The visible front of an office battery pack has to match its neighbour: 145 wide, 213 high, flat over the middle 105 with sides falling back about 8, black and flame retardant. It must let air in over a wide field, keep out a 12 mm test finger and bear 50 N from a fingertip. In mm, with x from the centre plane, y rearward from the face and z from the table, it spans z 3 to 216 and seats on a 1.0 thick steel plate at y 22, which offers screw holes at x ±60, z 40 and 190, and slots 3 wide at x ±56 from z 16 to 26; it also laps 3 over the front edge of a steel cover, at y 22, with outer faces at x ±70.5 and z 214. It is fitted before the case is closed, so screws can come from inside; 3,000 a year.

Facets, fine holes, hooks and bosses in one piece call for a moulding, and 3,000 a year pays for a single cavity. The material is ABS V0, with walls of 2.5 mm.

The air field has 323 hexagons, 5.4 mm across flats at a pitch of 6.1. No finger enters, but the webs are only 0.7 mm at the face. They are therefore 4 mm deep, more than the wall, to bear the 50 N. Each hole narrows over its first millimetre and widens again behind, so the mould's pins can draw rearward.

Two hooks on the bottom wall drop into the plate's slots with 0.2 mm of play. A slide from below forms each one. Four bosses, about 6 mm across, have 2.4 mm pilots for 2.9 mm tapping screws. Ribs 1.4 mm thick stiffen the face and tie in the bosses.

The rim is rebated 3 mm deep with 0.6 mm of play, so the cover's edge tucks in out of sight.

CAD program (build123d, mm):

```python
"""Bezel."""

from math import cos, radians, tan
from build123d import *
from build123d.topology import topo_explore_connected_faces

WIDTH = 145
HEIGHT = 216
BEZEL_H = 213
BEZEL_Z = HEIGHT - BEZEL_H / 2
BEZEL_D = 25
BEZEL_CORNER_R = 2.5
BEZEL_EDGE_R = 1.2
FACE_W = 105  # flat between the two facets
FACET_ANGLE = 22
CREASE_R = 4
WALL = 2.5
INNER_CORNER_R, INNER_EDGE_R = 1.5, 0.6
DRAFT = 1.5
LIP, LIP_PLAY = 3, 0.6  # the lip laps over the cover
RIB_T, RIB_H, RIB_DRAFT = 1.4, 6, 0.5
ROOT_R = 0.5  # at the roots of ribs and bosses
RIB_X, RIB_ZS = 46, (156, 190)
BOSS_D, BOSS_X, BOSS_ZS = 6.4, 60, (40, 190)
PILOT_D = 2.4  # for 2.9 tapping screws
HOOK_T, HOOK_X, HOOK_Z, HOOK_H = 1.8, 56, 16, 6
HOOK_L, HOOK_BARB, HOOK_LEAD_IN, HOOK_PLAY = 4, 2.5, 0.6, 0.2
GRILLE_Z = 82
HEX_PITCH = 6.1
HEX_AF = 5.4
HEX_COLUMNS, HEX_ROWS = 15, 22  # every second column has one hole fewer
HEX_DEPTH, HEX_DRAFT = 4, 1  # the webs are deeper than the wall, to bear a finger
HEX_MOUTH, MOUTH_DRAFT = 1, 8  # each hole narrows to the mould's shut-off, and widens again toward the ejector side
SHEET = 1.0
BEND_R = 1.0
CASE_INSET = 2  # the cover lies this far inside the bezel's rim
FRONT_Y = BEZEL_D - LIP
COVER_X = WIDTH / 2 - CASE_INSET
COVER_Z = HEIGHT - CASE_INSET
UNDER = (Align.CENTER, Align.CENTER, Align.MAX)
SIDES = (-1, 1)
AFT = (0, 1, 0)
LEFT = (-1, 0, 0)
RIGHT = (1, 0, 0)
BEHIND = Plane((0, 0, 0), x_dir=LEFT, z_dir=AFT)


def facing(way, x, y, z):
    """A place whose z axis points that way."""
    return Plane((x, y, z), x_dir=AFT if way[0] else RIGHT, z_dir=way).location


def raised(places, by):
    return [place * Pos(0, 0, by) for place in places]


def is_sharp(edge):
    normals = [Face(face).normal_at(edge @ 0.5) for face in topo_explore_connected_faces(edge)]
    return normals[0].get_angle(normals[-1]) > 10


def round_roots(edges):
    """Round the sharp inside corners among these edges of a moulding."""
    fillet([edge for edge in edges if is_sharp(edge) and edge.is_interior], ROOT_R)


BEZEL_SCREWS = [facing(AFT, s * BOSS_X, FRONT_Y + SHEET, z) for s in SIDES for z in BOSS_ZS]


def facet_plan(inset):
    """Seen from above: all that lies inset or more behind the flat face and its two facets."""
    x = FACE_W / 2 - inset * tan(radians(FACET_ANGLE / 2))
    y = inset + (WIDTH - x) * tan(radians(FACET_ANGLE))
    with BuildSketch() as plan:
        Polygon((-x, inset), (x, inset), (WIDTH, y), (-WIDTH, y), align=None)
        fillet(plan.vertices().group_by(Axis.Y)[0], CREASE_R - inset)
    return plan.sketch


def bezel_body(inset, corner_r, edge_r):
    """The bezel's outer form, or with inset the room inside it."""
    with BuildPart() as body:
        with BuildSketch(Plane.XZ.offset(-BEZEL_D)):
            with Locations((0, BEZEL_Z)):
                RectangleRounded(WIDTH - 2 * inset, BEZEL_H - 2 * inset, corner_r)
        extrude(amount=BEZEL_D + 1, taper=DRAFT)
        extrude(facet_plan(inset), amount=2 * HEIGHT, mode=Mode.INTERSECT)
        front = body.faces().filter_by(lambda face: face.normal_at().Y < -0.5)
        rims = [edge for face in front for edge in face.edges()]
        fillet([edge for edge in rims if rims.count(edge) == 1], edge_r)
    return body.part


def bezel_shell():
    with BuildPart() as shell:
        add(bezel_body(0, BEZEL_CORNER_R, BEZEL_EDGE_R))
        add(bezel_body(WALL, INNER_CORNER_R, INNER_EDGE_R), mode=Mode.SUBTRACT)
        # rebate for the cover, open below
        with BuildSketch(Plane.XZ.offset(-BEZEL_D)):
            RectangleRounded(2 * (COVER_X + LIP_PLAY), COVER_Z + LIP_PLAY, BEND_R, align=(Align.CENTER, Align.MIN))
        extrude(amount=LIP, taper=DRAFT, mode=Mode.SUBTRACT)
    return shell.part


def bezel_hook():
    """A web on the bottom wall whose nose hangs in a slot of the front plate."""
    root, top, catch = HEIGHT - BEZEL_H + WALL / 2, HOOK_Z + HOOK_H, FRONT_Y + SHEET + HOOK_PLAY
    tip, slope = FRONT_Y + HOOK_L, tan(radians(DRAFT))
    with BuildPart() as hook:
        with BuildSketch(Plane.YZ):
            Polygon((0, root), (FRONT_Y, root), (FRONT_Y, HOOK_Z), (catch, HOOK_Z), (catch + HOOK_LEAD_IN, HOOK_Z - HOOK_BARB),
                    (tip, HOOK_Z - HOOK_BARB + HOOK_LEAD_IN), (tip, top), (0, top + tip * slope), align=None)
        extrude(amount=HOOK_T, both=True)
        with BuildSketch():
            Trapezoid(HOOK_T, tip, 90 - RIB_DRAFT, align=(Align.CENTER, Align.MIN))
        extrude(amount=HEIGHT, mode=Mode.INTERSECT)
    return hook.part


def grille_pin():
    waist = HEX_AF / 2 - HEX_MOUTH * tan(radians(MOUTH_DRAFT))
    with BuildPart() as pin:
        for depth, r in ((0, HEX_AF / 2), (HEX_MOUTH, waist), (HEX_MOUTH + HEX_DEPTH, waist + HEX_DEPTH * tan(radians(HEX_DRAFT)))):
            with BuildSketch(Plane.XY.offset(depth)):
                RegularPolygon(r, 6, major_radius=False)
        loft(ruled=True)
    return pin.part


def grille_holes():
    holes = []
    for column in range(HEX_COLUMNS):
        x, rows = (column - HEX_COLUMNS // 2) * HEX_PITCH * cos(radians(30)), HEX_ROWS - column % 2
        holes += [facing(AFT, x, 0, GRILLE_Z + (row - (rows - 1) / 2) * HEX_PITCH) for row in range(rows)]
    return holes


def grille_backing():
    """The deep field in which the holes lie; its rim follows them, one web wide."""
    with BuildPart() as backing:
        with BuildSketch(BEHIND):
            with Locations(*[(hole.position.X, hole.position.Z) for hole in grille_holes()]):
                RegularPolygon(HEX_PITCH - HEX_AF / 2 + HEX_DEPTH * tan(radians(HEX_DRAFT)), 6, major_radius=False)
        extrude(amount=HEX_DEPTH, taper=HEX_DRAFT)
    return backing.part


with BuildPart() as bezel:
    # ribs round the grille and to the bosses
    with BuildSketch(BEHIND):
        with Locations(*[(s * RIB_X, BEZEL_Z) for s in SIDES]):
            Rectangle(RIB_T, BEZEL_H - 1.5 * WALL)
    extrude(amount=WALL + RIB_H, taper=RIB_DRAFT)
    with BuildSketch(BEHIND):
        with Locations(*[(0, z) for z in RIB_ZS]):
            Rectangle(WIDTH - 2 * WALL, RIB_T)
        with Locations(*[(s * (RIB_X + BOSS_X) / 2, BOSS_ZS[0]) for s in SIDES]):
            Rectangle(BOSS_X - RIB_X, RIB_T)
    extrude(amount=WALL + RIB_H, taper=RIB_DRAFT)
    # screw bosses and hooks
    with BuildSketch(BEHIND):
        with Locations(*[(s * BOSS_X, z) for s in SIDES for z in BOSS_ZS]):
            Circle(BOSS_D / 2)
    extrude(amount=FRONT_Y, taper=RIB_DRAFT)
    hook = bezel_hook()
    with Locations(*[(s * HOOK_X, 0) for s in SIDES]):
        add(hook)
    extrude(facet_plan(WALL / 2), amount=HEIGHT, mode=Mode.INTERSECT)
    add(bezel_shell())
    round_roots(bezel.edges().filter_by_position(Axis.Y, 0, FRONT_Y - WALL))
    # pilot holes, cored down to the wall
    deep = FRONT_Y - WALL - (BOSS_X + PILOT_D / 2 - FACE_W / 2) * tan(radians(FACET_ANGLE))
    with Locations(*raised(BEZEL_SCREWS, -SHEET)):
        Cone(PILOT_D / 2 - deep * tan(radians(RIB_DRAFT)), PILOT_D / 2, deep, align=UNDER, mode=Mode.SUBTRACT)
    # honeycomb grille
    add(grille_backing())
    pin = grille_pin()
    with Locations(*grille_holes()):
        add(pin, mode=Mode.SUBTRACT)

result = bezel.part
```
